A small rope sheave has to stay in the middle of a tube that is 34 mm wide inside, turning freely with about 1 mm of end play, and one spacer on each side of it keeps it there; that makes 400 a year. The sheave's bronze bush is 16 mm long and 12 mm outside and turns on a fixed 7.94 mm pin, which is pushed in after the spacers are in place and thickens to 8.05 mm close to one tube wall. With the rated 50 kg on the hook, the rope's slant from the end of the winch drum pushes the sheave sideways with up to 18 N. That is little, but rain gets in and nobody will take it apart to oil it.

The length comes from the gap: 34 - 16 leaves 18 mm, less 1.2 mm of play, shared by two, so 8.4 mm each. With less play, a tube at the narrow end of its tolerance could pinch the bush.

The bore is 8.2 mm. It has to clear the start of the pin's thick end as well as its journal, and 0.15 mm over 8.05 does that without letting the spacer hang crooked. Outside I match the bush's 12 mm, so that its whole end face has something to run against. That leaves a 1.9 mm wall, easy to turn and more than strong enough.

I part it from stainless 303 bar. This grade cuts well, and it needs no plating, which would change the bore and wear off where the bush rubs. Chamfers of 0.3 mm on every edge help the pin find its way in, since it meets the spacers blind.

The part in FreeCAD (millimetres):

```python
"""Fairlead spacer."""

import FreeCAD as App
import Part
from FreeCAD import Vector

INNER_W = 40
INNER_WALL = 3
FAIRLEAD_BUSH_L = 16
FAIRLEAD_SPACER_D, FAIRLEAD_SPACER_BORE, FAIRLEAD_PLAY = 12, 8.2, 1.2  # bush and spacers enter the least bore that EN 10219 allows
FAIRLEAD_SPACER_L = (INNER_W - 2 * INNER_WALL - FAIRLEAD_BUSH_L - FAIRLEAD_PLAY) / 2
SLEEVE_EDGE = 0.3
d = FAIRLEAD_SPACER_D
bore = FAIRLEAD_SPACER_BORE
length = FAIRLEAD_SPACER_L
edge = SLEEVE_EDGE

part = Part.makeCylinder(d / 2, length)
part = part.cut(Part.makeCylinder(bore / 2, length + 2, Vector(0, 0, -1)))
if edge:
    part = part.makeChamfer(edge, [e for e in part.Edges if isinstance(e.Curve, Part.Circle)])

result = part
Part.show(result)
```
